An auger's cross shaft runs through a narrow gear case, and its bearings sit out inside the two drums. Each side needs a carrier for its bearing. Datum: the case's side face.
- Case: 62 mm bore, 6 mm deep at least, with six M6 threads on an 85 mm circle and an O-ring recess round the bore. A neighbouring plate leaves a 101 mm hole round the carrier.
- Shaft: 35 mm, with a shoulder at 54 and 30 mm beyond it. A 40 mm spacer tube runs inside.
- Bearing 6206 (30 x 62 x 16) against that shoulder; outside it a 35 x 62 x 7 lip seal, which runs on a hardened sleeve, 30 x 35 x 17, on the shaft.
- The turning drum has a ring of 82 bore round the carrier, and a hub that starts at 87.
- Radial load at the bearing: 7.7 kN when the auger jams.
- Sludge outside, grease inside. 80 a year.

This is a cantilevered tube. The bearing's middle is 62 mm from the case, so a jam bends the root with 7.7 x 62 = 477 N m. A body of 72 mm with a 54 mm bore has 25,000 mm³ there, so 19 MPa. The six screws matter more: about 4 x 477/(6 x 0.085) = 3.7 kN each, or 186 MPa in an M6.

I turn it from 304 hollow bar. The 72 mm body clears the drum's ring by 5 mm all round and ends at 82, 5 mm short of the hub. A 61.94 mm pilot, 6 long, centres it. The flange is 97 x 8, just wide enough for the screw heads on the 85 circle.

One 62 mm bore from the outer end takes bearing and seal, so they line up. It starts at 53.7, which leaves the shaft's shoulder to place the bearing. A circlip groove at 70 keeps the bearing in.

The part in FreeCAD (millimetres):

```python
"""Bearing housing."""

import math
import FreeCAD as App
import Part
from FreeCAD import Vector

CLEAR = {3: 3.4, 5: 5.5, 6: 6.6, 8: 9, 10: 11, 12: 13.5, 16: 17.5}  # clearance holes
LEAD = 0.5  # lead-in chamfers
B6206 = (30, 62, 16)
CLIP_62 = (65, 2, 5.5)
CASE_HALF = 26
HOUSING_PILOT, HOUSING_PILOT_L, HOUSING_FLANGE, HOUSING_FLANGE_T, HOUSING_D, HOUSING_L, HOUSING_BORE = 62, 6, 97, 8, 72, 82, 54
HOUSING_PCD = 85
HOUSING_SCREWS = 6
SHAFT_SHOULDER = 80
HOUSING_SEAT = SHAFT_SHOULDER - CASE_HALF - 0.3


def ring_of(radius, count, start=0):
    """Points evenly round a circle."""
    return [(radius * math.cos(a), radius * math.sin(a)) for a in (math.radians(start + k * 360 / count) for k in range(count))]


HOUSING_HOLES = ring_of(HOUSING_PCD / 2, HOUSING_SCREWS, 30)


def half_section(*points):
    """The half section (r, z) of a round piece, in the XZ plane."""
    corners = [Vector(r, 0, z) for r, z in points]
    return Part.Face(Part.makePolygon(corners + corners[:1]))


def clip_groove(clip, z):
    """The room of a bore circlip's groove, up from z."""
    return Part.makeCylinder(clip[0] / 2, clip[1] + 0.1, Vector(0, 0, z))


def housing_skin(length):
    pilot = HOUSING_PILOT / 2 - 0.03
    return [(pilot - LEAD, -HOUSING_PILOT_L), (pilot, LEAD - HOUSING_PILOT_L), (pilot, 0), (HOUSING_FLANGE / 2 - LEAD, 0), (HOUSING_FLANGE / 2, LEAD),
            (HOUSING_FLANGE / 2, HOUSING_FLANGE_T - LEAD), (HOUSING_FLANGE / 2 - LEAD, HOUSING_FLANGE_T), (HOUSING_D / 2, HOUSING_FLANGE_T),
            (HOUSING_D / 2, length - 1), (HOUSING_D / 2 - 1, length)]


HOUSING_INSIDE = [(HOUSING_BORE / 2, HOUSING_SEAT), (B6206[1] / 2, HOUSING_SEAT), (B6206[1] / 2, HOUSING_L - 1.5), (B6206[1] / 2 + LEAD, HOUSING_L)]
HOUSING_CLIP_Z = SHAFT_SHOULDER - CASE_HALF + B6206[2] + 0.05

section = half_section(*housing_skin(HOUSING_L), *HOUSING_INSIDE[::-1], (HOUSING_BORE / 2, -HOUSING_PILOT_L))
housing = section.revolve(Vector(0, 0, 0), Vector(0, 0, 1), 360)
housing = housing.cut(clip_groove(CLIP_62, HOUSING_CLIP_Z))
for x, y in HOUSING_HOLES:
    housing = housing.cut(Part.makeCylinder(CLEAR[6] / 2, HOUSING_FLANGE_T + 2, Vector(x, y, -1)))

result = housing
Part.show(result)
```
